The sensing fingertips of a robot hand have a thin stack of fabric electrodes on the outside. They need a skin that protects them without deadening a light touch.

Measure x from the joint end of the tip and heights from the pad's face. The tip is a D: 18 mm wide, flat below, with a round back at a height of 15, and a rounded end at x = 20. From x = 3 on, the pad's lower edges are rounded by 3.5 mm, round the end too. The stack reaches 1.2 mm below the pad's face. Thirteen thin wires run along one side, the left as seen from the joint with the pad down, in a flat bundle, and need 1.5 mm of width there. They are anchored in a hard bead that ends at x = 3, and the joint behind it must swell freely. The tip presses and rubs with 1.8 N. The skin goes on last, over finished wiring. Twenty a year, indoors.

Light touch calls for something thin that gives, so this is a 1 mm elastic fabric, stretched over a form of the fingertip, heat-set there so that it keeps its shape when it comes off, and trimmed at its rim. It has to be a fabric that takes a set, such as a knit of polyester and elastane. A cast rubber cap would need a mould and would spread a touch more.

It is a thimble that slides on from the tip. The rim is at x = 3, where the bead ends, so it stays clear of the swelling joint and can be bonded all round.

Inside, it follows the D but is 19.5 mm wide: 18 for the finger and 1.5 on one side for the wires. Its floor lies 1.2 mm below the pad's face, level with the stack's outer face, and the nose has 0.2 mm to spare. The back has a 9 mm radius like the nail. The lower edges are rounded by 2.5 mm and the chin by 3.5, so the fabric has no sharp corner to wear through.

The part in CadQuery (millimetres):

```python
"""Tip cover."""

import cadquery as cq

PLAY = 0.2  # room ahead of the tip's end
FINGER_W, FINGER_T = 18, 15
FINGER_R = FINGER_W / 2
TIP_L = 20
FABRIC_T = 0.2
ARRAY_LAYERS = 5  # bonding fabric, strips, piezoresistive sheet, crossing strips, bonding fabric
ARRAY_FILM_T = 0.2  # sealant between the pad and the outer array
COVER_T, COVER_FROM, COVER_LEAD_GAP, COVER_EASE = 1, 3, 1.5, 0.3
COVER_EDGE_R, COVER_CHIN_R, COVER_NOSE_R = 2.5, 3.5, 6


def cover_body(margin, rim=COVER_FROM):
    """The room in a tip cover, or with a margin its outside."""
    y0, y1, z0, z1 = -FINGER_R - margin, FINGER_R + COVER_LEAD_GAP + margin, -ARRAY_FILM_T - ARRAY_LAYERS * FABRIC_T - margin, FINGER_T + margin
    nose = TIP_L + PLAY + margin
    across = (
        cq.Workplane("XY", origin=(rim, y0, z0))
        .box(nose - rim, y1 - y0, z1 - z0, centered=False)
        .edges("|X and >Z").fillet(FINGER_R + margin)
        .edges("|X and <Z").fillet(COVER_EDGE_R + margin)
    )
    side = (
        cq.Workplane("XY", origin=(0, 0, (z0 + z1) / 2))
        .box(nose, 2 * FINGER_W, z1 - z0 + 2 * COVER_EASE, centered=(False, True, True))
        .edges("|Y and >X and >Z").fillet(FINGER_R + margin)
        .edges("|Y and >X and <Z").fillet(COVER_CHIN_R + margin)
    )
    plan = (
        cq.Workplane("XY", origin=(0, (y0 + y1) / 2, 0))
        .box(nose + PLAY, y1 - y0 + 2 * COVER_EASE, 2 * FINGER_W, centered=(False, True, True))
        .edges("|Z and >X").fillet(COVER_NOSE_R + margin)
    )
    return across.intersect(side).intersect(plan)


def make_tip_cover():
    return cover_body(COVER_T).cut(cover_body(0))


result = make_tip_cover()
```
